- One side of a square frame round a lighted mirror, 800 mm outside and 37 mm deep. It meets its neighbours at right angles.
- Datum: outer face y 0, frame's back z 0.
- Mirror: glass edge at y 35, foam edging from y 33. Edging, glass and the diffuser's foot are pressed forward against a stop at z 10.9.
- Back sheet, z 0 to 1.2, 794 mm square: five M3 screws at y 27.5, 165 mm apart.
- Diffuser, 1.5 mm thick: front flange from y 3.3, at z 33.7 to 35.2; it slopes down to the glass at y 44.
- LED strip, 12 x 778 mm, 13.6 W, shining inwards; its lead leaves backwards at mid-length.
- Corner plates, 14 mm wide: M3 screws at y 9.5, 338.5 and 368.5 mm from mid-length. A 3.5 mm cable runs behind them.
- A hand may pull the front edge with 200 N; a cloth must follow the opening's corners.
- 900 a year.

So many seats along one length call for an extrusion. It is aluminium 6063-T6, mitred, painted black outside and white in the light chamber.

From the back, the section has a 15 mm channel for cable and corner plates, then a hollow land for the back sheet. Channel floor and land are 3 mm thick, which gives an M3 thread six turns. A 1.5 mm jaw reaches 6 mm over the glass. In front, a 3 mm groove takes the diffuser's flange, and its rib is tapered to lead the flange in.

The strip sits on the 2 mm outer wall, which carries its heat away. A 5.5 mm hole at mid-length passes its lead.

The front lip is extruded 17 mm wide, then routed to 7 mm with R30 corners. The corner arcs come 15.8 mm in from the outer faces, so the metal suffices. A pull of 200 N over an 80 mm hand gives 200 x 5 / 30 mm³ = 33 MPa at the lip's root.

The part in OpenSCAD (millimetres):

```openscad
// Rail.

$fn = 96;

SIDE = 800;
DEPTH = 37;
CORNER_R = 2;
LIP = 7;  // the frame's front face and the corners of its opening
OPENING_R = 30;
GLASS = 730;
GLASS_T = 4;
FILM_T = 0.2;
LAP = 6;
EDGE_PLAY = 0.5;
CUSHION_T = 3;
CUSHION_WEB = 2;
SQUEEZE = 1;
DIFFUSER_T = 1.5;
GROOVE = 3;
GROMMET_D = 5.5;
BRACKET_HOLES = [22, 52];
BACK_T = 1.2;
BACK_HOLES = [for (n = [-2:2]) 165 * n];
M3 = 3;
OUTER = 2;
WALL = 1.5;
LAND = 3;
RAW_LIP = 17;
CHANNEL = 17;
TAPER_L = 2;  // the rib leads the diffuser in
TAPER_H = 0.6;
FILLET = 0.4;
GLASS_EDGE = (SIDE - GLASS) / 2;
WEB = GLASS_EDGE - CUSHION_WEB - EDGE_PLAY;
FILM_Z = BACK_T + CUSHION_T - SQUEEZE;
JAW_Z = FILM_Z + FILM_T + GLASS_T + CUSHION_T - SQUEEZE + DIFFUSER_T;
DECK = JAW_Z + WALL;  // the back of the light chamber
FLOOR = DECK - LAND;
RIB_Z = DEPTH - WALL - GROOVE;
BRACKET_LINE = (OUTER + CHANNEL) / 2;
BACK_LINE = WEB - 5;
BRACKET_SCREWS = [for (s = [-1, 1], a = BRACKET_HOLES) [s * (SIDE / 2 - BRACKET_LINE - a), BRACKET_LINE]];
BACK_SCREWS = [for (x = BACK_HOLES) [x, BACK_LINE]];
EPS = 0.01;

// The extrusion: rear channel, hollow land for the back sheet, jaw for the glass, and rib and lip for the diffuser.
module rail_section() {
    jaw = GLASS_EDGE + LAP;
    offset(r = -FILLET) offset(delta = FILLET)  // inner corners
    offset(r = FILLET) offset(delta = -FILLET)  // outer corners
    difference() {
        polygon([
            [0, 0], [OUTER, 0], [OUTER, FLOOR], [CHANNEL, FLOOR], [CHANNEL, BACK_T], [WEB, BACK_T], [WEB, JAW_Z],
            [jaw, JAW_Z], [jaw, DECK], [OUTER, DECK], [OUTER, RIB_Z - WALL],
            [LIP, RIB_Z - WALL], [LIP, RIB_Z - TAPER_H], [LIP - TAPER_L, RIB_Z], [OUTER, RIB_Z],
            [OUTER, DEPTH - WALL], [RAW_LIP, DEPTH - WALL], [RAW_LIP, DEPTH],
            // the front edge
            for (i = [0:24]) let (a = 90 + i * 3.75) [WALL + WALL * cos(a), DEPTH - WALL + WALL * sin(a)]
        ]);
        translate([(CHANNEL + WEB) / 2, (BACK_T + LAND + JAW_Z) / 2])
            square([WEB - CHANNEL - 2 * WALL, JAW_Z - BACK_T - LAND], center = true);
    }
}

module rounded_square(side, r) {
    translate([0, SIDE / 2])
        offset(r = r)
            square(side - 2 * r, center = true);
}

// the frame's outer corners, and mitres
module frame_side() {
    translate([0, 0, -EPS])
        linear_extrude(DEPTH + 2 * EPS)
            intersection() {
                rounded_square(SIDE, CORNER_R);
                polygon([[-SIDE / 2, 0], [SIDE / 2, 0], [0, SIDE / 2]]);
            }
}

module opening() {
    translate([0, 0, DEPTH - WALL - EPS])
        linear_extrude(WALL + 2 * EPS)
            rounded_square(SIDE - 2 * LIP, OPENING_R, $fn = 360);
}

module holes(d, z, points) {
    for (p = points)
        translate([p[0], p[1], z - EPS])
            cylinder(d = d, h = LAND + 2 * EPS);
}

module rail() {
    difference() {
        intersection() {
            rotate([90, 0, 90])
                linear_extrude(SIDE, center = true)
                    rail_section();
            frame_side();
        }
        opening();

        // tapped holes, and one for the strip's tail
        holes(M3, FLOOR, BRACKET_SCREWS);
        holes(M3, BACK_T, BACK_SCREWS);
        holes(GROMMET_D, FLOOR, [[0, BRACKET_LINE]]);
    }
}

rail();
```
